This is the fixed body of a robot joint's gearhead. It bolts to the arm, with the output bearing in front and a ring gear behind. Stations run from the arm's mounting face, front positive; angles run from one radius.

- Arm: bore Ø85 H7; four M8 on Ø105 at 45°; 100 mm square of room.
- Bearing ring: seats at +2, tail Ø81, widening to Ø83 at +8.2. Spigot Ø58.01 x 5. Eight M4 threads on Ø72 from 0°, 5.5 used. A Ø2.5 pin stands 2 proud on Ø76 at 67.5°.
- Ring gear: Ø87, seats at -14, spigot Ø58.01 x 5. Eight M4 screws on Ø72 from 15° stand 9.5 proud; a Ø3 dowel at 75° stands 2.5 proud.
- The two must share one axis.
- An O-ring, 58 x 1.5, lies round each spigot.
- Loads: 56 N m torque, 165 N m tilting at the mounting face. Keep it light.
- 1,200 a year.

Bearing and gear must share an axis, so a single Ø58 bore runs right through and takes both spigots. It is finished in one pass, which two separate recesses would not allow. I turn the body from 6061-T6 for low mass, then mill the 90 mm square and anodise.

The square is 10 mm thick. When the 165 N m acts across a diagonal, two M8 bolts take it, with 165 / (2 x 0.0525) = 1,570 N each. A Ø85 pilot, 8 mm long, enters the arm, and a groove at its root lets the faces meet. The bearing's tail sits inside it, which leaves a lip 1.85 mm thick.

The bearing's screws come from behind, with heads sunk 5.5 mm so that the gear can cover them. The gear's M4 screws get 9.5 mm of thread, more than twice their diameter, because the metal is soft. Each O-ring has a rebate 1.2 mm deep. The pin and dowel holes are 0.2 mm wide of their pins, since the bore does the centring.

The model, in CadQuery:

```python
"""Housing 20."""

import math
import cadquery as cq

square = 90
square_t = 10
corner_r = 8
corner_circle = 105
corner_hole = 9
pilot_d = 85                             # h7, for the bore of the fixed link
pilot_l = 8
neck_d = 87
neck_l = 4
seat_z = 2                               # station of the face that the nose is screwed to
register_d = 58                          # one bore centres nose and circular spline
cord = 1.5                               # O-rings round the spigots
screw_circle = 72
nose_screw = (4, 16)                     # thread and length
nose_screw_in = 5.5
ring_screw_in = 9.5
nose_tail_d = 81                         # inside the pilot
plug_pin = (2.5, 20)                     # ISO 2338
plug_pin_circle = 76
band_l = 11
dowel_d = 3
ring_dowel_l = 16                        # ISO 2338

LEAD = 0.3
FLANGE_EDGE = 0.4
GLAND_EDGE = 0.1                         # of a bore under an O-ring; the lead-in is on the spigot
CLEAR = 0.3                              # round the nose's tail, and beyond the end of a spigot
RELIEF = (1.4, 0.3)                      # width and depth of the groove at the root of the pilot
CORNERS = 4
PIN_OUT, PIN_PLAY = 2, 0.2               # a clocking pin's free end, and its play in the piece that it clocks
PIN_ROOM = 0.1                           # beyond the end of a clocking pin
CASE_SCREWS = 8
NOSE_SCREW_ANGLE = 0
RING_SCREW_ANGLE = 15
PLUG_ANGLE, RING_DOWEL_ANGLE, CORNER_ANGLE = 67.5, 75, 45
DRILL_POINT = 140
M4 = 4
PITCH, TAP_DRILL, CLEARANCE, COUNTERBORE = 0.7, 3.3, 4.5, 8  # of M4

band_z = -square_t - neck_l
rebate_d, rebate_l = register_d + 3 * cord, 0.8 * cord  # an O-ring's room: diameter and depth


def chamfered(corners):
    """(radius, z) points of a closed half section from its corners (diameter, z) or (diameter, z, chamfer)."""
    plain, points = [(c[0] / 2, c[1]) for c in corners], []
    for k, (corner, here) in enumerate(zip(corners, plain)):
        if len(corner) == 2:
            points.append(here)
            continue
        for other in (plain[k - 1], plain[(k + 1) % len(plain)]):
            share = corner[2] / math.dist(here, other)
            points.append((here[0] + (other[0] - here[0]) * share, here[1] + (other[1] - here[1]) * share))
    return points


def turned(corners):
    return cq.Workplane("XZ").polyline(chamfered(corners)).close().revolve(360, (0, 0, 0), (0, 1, 0))


def on_circle(plane, diameter, count, start, room):
    """Copies of a room on a circle in the plane."""
    tool = room.val()
    return (
        cq.Workplane(plane)
        .polarArray(diameter / 2, start, 360, count)
        .eachpoint(lambda loc: tool.moved(loc), True)
    )


def point_length(d):
    return d / 2 / math.tan(math.radians(DRILL_POINT / 2))


def drilled(d, depth):
    """The room of a blind hole below z = 0."""
    return turned([(0, -depth - point_length(d)), (d, -depth), (d, 0), (0, 0)])


def tapped(m, screw_in):
    """The room of a blind tapped hole below z = 0."""
    tap = round(screw_in + 1.5 * PITCH + 0.1, 1)
    drill = round(tap + 2 * PITCH, 1)
    core = TAP_DRILL
    return turned([(0, -drill - point_length(core)), (core, -drill), (core, -tap), (m, -tap), (m, 0), (0, 0)])


# The turned shape, without the square; z = 0 is the mounting face
relief_w, relief_h = RELIEF
lip_d = nose_tail_d + CLEAR
barrel = turned([
    (rebate_d, band_z),
    (neck_d, band_z, LEAD),
    (neck_d, 0),
    (pilot_d - 2 * relief_h, 0),
    (pilot_d - 2 * relief_h, relief_w - 2 * relief_h),
    (pilot_d, relief_w),
    (pilot_d, pilot_l, FLANGE_EDGE),
    (lip_d, pilot_l, LEAD),
    (lip_d, seat_z),
    (rebate_d, seat_z),
    (rebate_d, seat_z - rebate_l),
    (register_d, seat_z - rebate_l, GLAND_EDGE),
    (register_d, band_z + rebate_l, GLAND_EDGE),
    (rebate_d, band_z + rebate_l),
])

housing = (
    cq.Workplane("XY")
    .rect(square, square)
    .extrude(-square_t)
    .edges("|Z").fillet(corner_r)
    .faces(">Z").workplane(origin=(0, 0, 0))
    .polarArray(corner_circle / 2, CORNER_ANGLE, 360, CORNERS)
    .hole(corner_hole)
    .faces("|Z").edges().chamfer(FLANGE_EDGE)
    .faces(">Z").workplane(origin=(0, 0, 0))
    .hole(pilot_d - 2)
    .union(barrel)
)

# Seen from the rear, angles run the other way
rear = cq.Plane(origin=(0, 0, band_z), xDir=(1, 0, 0), normal=(0, 0, -1))
seat = cq.Plane(origin=(0, 0, seat_z), xDir=(1, 0, 0), normal=(0, 0, 1))

# Depth of the counterbore that lets a screw enter the next piece so far
head_sunk = seat_z - band_z + nose_screw_in - nose_screw[1]
housing = (
    housing.copyWorkplane(cq.Workplane(rear))
    .polarArray(screw_circle / 2, -NOSE_SCREW_ANGLE, 360, CASE_SCREWS)
    .cboreHole(CLEARANCE, COUNTERBORE, head_sunk)
)

# Depth of the holes on both sides of the circular spline that its dowel reaches into
dowel_socket = (ring_dowel_l - band_l) / 2 + PIN_ROOM
housing = (
    housing
    .cut(on_circle(rear, screw_circle, CASE_SCREWS, -RING_SCREW_ANGLE, tapped(M4, ring_screw_in)))
    .cut(on_circle(rear, screw_circle, 1, -RING_DOWEL_ANGLE, drilled(dowel_d + PIN_PLAY, dowel_socket)))
    .cut(on_circle(seat, plug_pin_circle, 1, PLUG_ANGLE, drilled(plug_pin[0] + PIN_PLAY, PIN_OUT + PIN_ROOM)))
)

result = housing
```
